This is the rounded rear end of a passive prosthetic foot for a 100 kg wearer, and it must join five heel links, each 11.5 mm wide and centred 0, ±16 and ±33 mm across the foot, by way of a 6 mm pivot shaft and a second shaft of 5.9 mm that lies 6 mm behind and 8 mm below the pivot. The links reach 12.2 mm behind the pivot and 13.5 mm below it, where they meet the ground, while two legs of the foot's arch, 4.6 mm thick and centred at ±24.7 mm, swing on the pivot shaft through 25 degrees and have to be stopped by this part at heel strike. The strike brings 981 N up to 8 mm behind the pivot, or under the rear rim if a stone lies there; 20 are needed a year, for mud, sand and fresh water.

Stones will scrape this part, so it is bare titanium, which has no coat to lose. At 20 a year it is milled: hollowed from below in steps, then domed.

Two fingers 4.3 mm thick fit the 4.5 mm gaps beside the middle link and carry both shaft bores. Higher up they run on as ribs to the back wall, for the stone under the rim.

In each leg's slot a ledge with a 3 mm high face, about 9 mm above the pivot, stops the leg. A normal strike gives 981 × 8 / 9 / 2 = 436 N per ledge. A stone 34 mm behind the pivot gives 1.85 kN, or about 140 MPa on 13 mm²; grade 2 yields near 275.

That stone also sets the metal of the pivot shaft. With its half of the weight each leg loads the shaft by 1.92 kN, 16.7 mm outside the finger: 32 N m, or 1510 MPa in 6 mm, where hardened 420 steel yields near 1300. So the shaft's designer is asked for MP35N, a nickel-cobalt alloy that bears salt water and, cold-worked and aged, yields near 1900, a quarter above the stone's stress. Any drilling from the shaft's ends must stop 12 mm short of its middle, so that it is solid in the fingers, where it bends most.

The underside rises at 18 degrees from 6.5 mm behind the pivot, so the links' corners land first. Three pockets thin the roof to 2.6 mm at its crown, to save mass.

The model, in CadQuery:

```python
"""Heel body. x runs backward, y across the foot and z up; the pivot lies at x = 24, z = 4."""

import math
from itertools import accumulate
import cadquery as cq

CHAIN_Y = (-33, -16, 0, 16, 33)
HEEL_TREAD_Z = -9.5
SHAFT_D = 6  # of MP35N at the pivot, where 420 steel would yield with a stone under the rear rim
SPACER_Y = CHAIN_Y[3] / 2
LEAD_IN = 0.3
HEEL_PIVOT = (24, 4)
HEEL_TIE = (30, -4)
HEEL_BOSS_R = 6.2
HEEL_BACK_X = 36.2
HEEL_STEP_Z = 4.3
HEEL_PLAY = 0.3
LANE_CORNER = (HEEL_BACK_X + HEEL_PLAY, HEEL_STEP_Z + 1.5)  # of the room that the heel leaves for its links
FINGER_W, FINGER_END = 4.3, 34.2  # two fingers carry the heel on its shafts
FINGERS_HALF_W = SPACER_Y + FINGER_W / 2
HEEL_MID_Z = -2
HEEL_ROWS = [(17.5, 36.5, -8, 13.2, 9, 7), (19, 38, -9, 15, 7, 7), (24, 38.7, -9.5, 16.6, 5.5, 7), (31, 38.7, -9.5, 16.5, 4.6, 7), (37, 38.4, -9.5, 15.3, 3.8, 6),
             (42.5, 36.2, -9.5, 13.3, 3.2, 5), (48, 31.2, -9.3, 10.3, 2.8, 4), (53, 23.4, -8.3, 6.5, 2.5, 3.3), (56, 15.3, -6.6, 3, 2.3, 2.6), (57.5, 7.7, -4.5, 0.4, 2.1, 2.2), (58, 2.5, -2.8, -1.2, 2, 2)]
HEEL_CEILING, HEEL_RIM_Y, LEG_SLOT_W, LEG_SLOT_END = 11.5, 31, 6.6, 33.5
ROCKER_X, ROCKER_ANGLE = 30.5, 18  # the underside rises from here, so that the links' round corners take the heel strike, close under the pivot
LEDGE_X = 28
LEDGE_TOP = 14.5
LEDGE_CORNER_R = 1.1
HEEL_HOLLOWS = [(HEEL_CEILING, [(10, HEEL_RIM_Y), (35.5, HEEL_RIM_Y, 6), (41.8, 20, 14), (43.7, 0, 40)]), (9.5, [(30, HEEL_RIM_Y), (39.6, HEEL_RIM_Y, 6), (44.8, 20, 14), (46.6, 0, 40)]),
                (7.5, [(30, HEEL_RIM_Y), (42.3, HEEL_RIM_Y, 6), (47.6, 19, 16), (49.6, 0, 40)]), (5, [(30, HEEL_RIM_Y), (44.6, HEEL_RIM_Y, 6), (50.4, 19, 16), (52.6, 0, 40)]),
                (2, [(30, 33.5), (44, 33.5, 6), (52.8, 19, 18), (55, 0, 40)])]
RIB_Z, BAY_R = 5, 4.3  # above this level the fingers run on as ribs to the back wall, and part the hollow into three bays
FINGER_NOTCH = (25, -1)  # the fingers are cut back in front of the lower shaft
ROOF_POCKET_X, ROOF_POCKET_L, ROOF_POCKET_W, ROOF_POCKET_R, ROOF_POCKET_PITCH, ROOF_POCKET_Z = 28, 15, 9.6, 4.3, 15.2, 14  # one over each of the three middle links
PRONG_IN = 22.4
PRONG_OUT = 27
MILL_R = 3.2  # inside corners of the room for the outer links, and of the leg slots above their ledges


def polar(centre, r, angle):
    return centre[0] + r * math.cos(math.radians(angle)), centre[1] + r * math.sin(math.radians(angle))


def bearing(a, b):
    return math.degrees(math.atan2(b[1] - a[1], b[0] - a[0]))


def roller(centre, r):
    """A circle that an outline wraps round; with a negative radius it lies outside the outline."""
    return *centre, r, "wrapped"


def tangent(a, ra, b, rb):
    """The slope of the line that touches two circles, which lie to its left if their radii are positive."""
    return bearing(a, b) + math.degrees(math.asin((ra - rb) / math.dist(a[:2], b[:2])))


def outline(workplane, corners):
    """A closed profile through sharp corners (x, z), rounded corners (x, z, radius) and rollers."""
    pairs = list(zip(corners, corners[1:] + corners[:1]))
    sense = math.copysign(1, sum(a[0] * b[1] - a[1] * b[0] for a, b in pairs))
    radius = lambda c: sense * c[2] if len(c) == 4 else 0
    slopes, bends = [tangent(a, radius(a), b, radius(b)) for a, b in pairs], []
    for c, come, go in zip(corners, slopes[-1:] + slopes, slopes):
        if r := radius(c):
            turn = (go - come) % math.copysign(360, r)
            bends.append([polar(c, r, come + turn * k / 2 - 90) for k in range(3)])
        elif len(c) == 3:
            turn = (go - come + 180) % 360 - 180
            r = math.copysign(c[2], turn)
            centre = polar(c, r / math.cos(math.radians(turn / 2)), come + turn / 2 + 90)
            bends.append([polar(centre, r, come + turn * k / 2 - 90) for k in range(3)])
        else:
            bends.append([c])
    profile = workplane.moveTo(*bends[0][0])
    for i, bend in enumerate(bends):
        if i:
            profile = profile.lineTo(*bend[0])
        if len(bend) == 3:
            profile = profile.threePointArc(bend[1], bend[2])
    return profile.close()


def prism(corners, y0, y1):
    """Extrudes a side-view outline from y0 to y1."""
    return outline(cq.Workplane("XZ", origin=(0, y0, 0)), corners).extrude(y0 - y1)


def column(corners, z0, z1):
    """Extrudes an outline seen from above from z0 to z1."""
    return outline(cq.Workplane("XY", origin=(0, 0, z0)), corners).extrude(z1 - z0)


def cross_bore(body, centre, half_width, d):
    """In line across the foot, with a lead-in at both mouths."""
    x, z = centre
    body = body.cut(cq.Workplane("XZ", origin=(x, 0, z)).circle(d / 2).extrude(half_width + 1, both=True))
    for side in (-1, 1):
        mouth = cq.Vector(x, side * (half_width - LEAD_IN), z)
        body = body.cut(cq.Workplane(obj=cq.Solid.makeCone(d / 2, d / 2 + 1, 1, mouth, cq.Vector(0, side, 0))))
    return body


def smooth(rows, count):
    """Rows at even steps on curves that pass through the given ones and never overshoot them."""
    steps = [math.hypot(b[0] - a[0], max(abs(v - u) for u, v in zip(a[1:4], b[1:4]))) for a, b in zip(rows, rows[1:])]
    rates = [[(v - u) / h for u, v in zip(a, b)] for a, b, h in zip(rows, rows[1:], steps)]
    slopes = [rates[0], *([2 * p * q / (p + q) if p * q > 0 else 0 for p, q in zip(a, b)] for a, b in zip(rates, rates[1:])), rates[-1]]
    starts, out = [0, *accumulate(steps)], []
    for i in range(count):
        s = i * starts[-1] / (count - 1)
        k = max(j for j in range(len(steps)) if starts[j] <= s)
        t, h = (s - starts[k]) / steps[k], steps[k]
        out.append([(1 + 2 * t) * (1 - t) ** 2 * a + t * (1 - t) ** 2 * h * p + t * t * (3 - 2 * t) * b + t * t * (t - 1) * h * q
                    for a, b, p, q in zip(rows[k], rows[k + 1], slopes[k], slopes[k + 1])])
    return out


def plan(half):
    """An outline that is symmetric about the foot's middle, seen from above."""
    return [*half, *[(x, -y, *r) for x, y, *r in half[::-1] if y]]


def heel_section(x, half, z0, z1, above, below):
    """Two half superellipses that meet on the heel's widest line."""
    turns, edges = [math.radians(t) for t in range(0, 181, 10)], []
    for high, n in ((z1 - HEEL_MID_Z, above), (z0 - HEEL_MID_Z, below)):
        reach = [(abs(math.cos(t)) ** n + math.sin(t) ** n) ** (-1 / n) for t in turns]
        points = [cq.Vector(x, half * r * math.cos(t), HEEL_MID_Z + high * r * math.sin(t)) for t, r in zip(turns, reach)]
        edges.append(cq.Edge.makeSpline(points, tangents=[cq.Vector(0, 0, high), cq.Vector(0, 0, -high)], parameters=turns, scale=False))
    return cq.Wire.assembleEdges(edges)


HEEL_SHAFT_BORE = SHAFT_D
LEG_Y = (PRONG_IN + PRONG_OUT) / 2


def leg_slot_plan(side, end, r):
    y0, y1 = side * LEG_Y - LEG_SLOT_W / 2, side * LEG_Y + LEG_SLOT_W / 2
    return [(10, y0), (end, y0, r), (end, y1, r), (10, y1)]


def finger_plan(side):
    y0, y1 = side * SPACER_Y - FINGER_W / 2, side * SPACER_Y + FINGER_W / 2
    return [(0, y0), (FINGER_END, y0, 0.5), (FINGER_END, y1, 0.5), (0, y1)]


def heel_dome():
    return cq.Workplane(obj=cq.Solid.makeLoft([heel_section(*row) for row in smooth(HEEL_ROWS, 22)]))


def heel_bays(half):
    """One step of the hollow, between and beside the two ribs."""
    *flank, (x, y, _), (back, *_) = half
    wall = lambda at_y: back + (x - back) * at_y / y
    inner, outer = FINGERS_HALF_W - FINGER_W, FINGERS_HALF_W
    beside = [*flank, half[-2], (wall(outer), outer, BAY_R), (flank[0][0], outer)]
    return [plan([(flank[0][0], inner), (wall(inner / 2), inner, BAY_R)]), *[[(u, side * v, *r) for u, v, *r in beside] for side in (-1, 1)]]


def heel_hollow():
    """All that the heel links, the rocker and the stepped hollow take from the heel, less the two fingers that carry it on the shafts."""
    back, step, r = *LANE_CORNER, HEEL_BOSS_R + HEEL_PLAY
    lane = [(10, -15), (back, -15), (back, step, MILL_R), (31.6, step, 1), roller(HEEL_PIVOT, r), (10, HEEL_PIVOT[1] + r)]
    hollow = prism(lane, -45, -LEG_Y).union(prism(lane, LEG_Y, 45))
    for ceiling, half in HEEL_HOLLOWS:
        for bay in heel_bays(half) if ceiling > RIB_Z else [plan(half)]:
            hollow = hollow.union(column(bay, -15, ceiling))
    roof_pockets = (
        cq.Workplane("XY", origin=(ROOF_POCKET_X, 0, ROOF_POCKET_Z))
        .rarray(1, ROOF_POCKET_PITCH, 1, 3)
        .rect(ROOF_POCKET_L, ROOF_POCKET_W)
        .extrude(HEEL_CEILING - ROOF_POCKET_Z)
        .edges("|Z")
        .fillet(ROOF_POCKET_R)
    )
    hollow = hollow.union(roof_pockets)
    for side in (-1, 1):
        hollow = (
            hollow.union(column(leg_slot_plan(side, LEDGE_X, LEDGE_CORNER_R), 0, 25))
            .union(column(leg_slot_plan(side, LEG_SLOT_END, MILL_R), LEDGE_TOP, LEDGE_TOP + 10))
            .cut(column(finger_plan(side), -25, 25))
        )
    notch_x, notch_z = FINGER_NOTCH
    notch = cq.Workplane("XY").box(notch_x - 10, 2 * LEG_Y, notch_z + 15, centered=(False, True, False)).translate((10, 0, -15))
    rocker = (
        prism([(-3, 0), (35, 0), (35, -15), (-3, -15)], -45, 45)
        .rotate((0, 0, 0), (0, -1, 0), ROCKER_ANGLE)
        .translate((ROCKER_X, 0, HEEL_TREAD_Z))
    )
    return hollow.union(notch).union(rocker)


def heel_skin():
    """The rounded heel, before its bores."""
    return heel_dome().cut(heel_hollow())


def make_heel_body():
    body = heel_skin()
    for centre in (HEEL_PIVOT, HEEL_TIE):
        body = cross_bore(body, centre, FINGERS_HALF_W, HEEL_SHAFT_BORE)
    return body


result = make_heel_body()
```
